- Keeps water out of a light bar on the nose of a spraying drone.
- The bar's circuit board lies on a flat plastic wall: 139 x 19 mm, corners of 2 mm radius, 1.6 mm thick.
- A clear lens covers it: 146 x 26 mm outside, corners of 6 mm radius, with a flat rim 2 mm wide facing the wall.
- Two M3 screws, 128 mm apart on the long centre line, pull the lens down until its posts rest on the board. The rim then stands 1.6 mm off the wall.
- Rain, sun, hose washing, diluted pesticide.
- 300 needed a year.

The lens stops on the board, so the gap under its rim is 1.6 mm at the screws. A 2 mm sheet of solid EPDM would be squeezed by 20 % there, however hard the screws are turned. That is enough to seal a flat joint, but such a sheet does not keep it midway between the screws. It takes about 0.5 MPa, which on the two long rims of 2 mm is 2 N/mm, or 250 N over the 128 mm; the lens, a polycarbonate tray 7.4 mm deep with 2 mm walls, bows by the whole 0.4 mm of squeeze under 10 to 50 N, depending on how firmly its posts are held.

So the sheet is soft closed-cell EPDM sponge, 3 mm thick, that needs no more than 35 kPa for 25 % squeeze. It is squeezed by 47 % at the screws. Its load of about 0.14 N/mm bows the lens by some 0.8 mm, which still leaves about 20 % squeeze in the middle.

EPDM stands sun and water. The frame is die-cut, as it is flat and only 300 a year are needed.

Its opening is 139.4 x 19.4 mm, so it drops round the board with 0.2 mm on each side, and the board centres it during assembly. The outside is 147 x 27 mm with 6 mm corners, 0.5 mm past the lens all round, so the rim still lands on rubber if the lens sits slightly off. The band is 3.8 mm wide, more than its thickness, so it does not tip over under the rim. It is limp, and takes its shape from the board.

The model, in OpenSCAD:

```openscad
// Lamp gasket. It lies round the board, and is squeezed to the board's thickness at the screws.

$fn = 96;

GASKET_T = 3;  // soft closed-cell sponge, as solid rubber would bow the lens off it
LAMP_W = 146;
LAMP_H = 26;

// A centred rectangle, its corners rounded by r.
module rectangle(w, h, r) {
    offset(r = r)
        square([w - 2 * r, h - 2 * r], center = true);
}

linear_extrude(height = GASKET_T)
    difference() {
        rectangle(LAMP_W + 1, LAMP_H + 1, 6);
        rectangle(LAMP_W - 6.6, LAMP_H - 6.6, 2);
    }
```
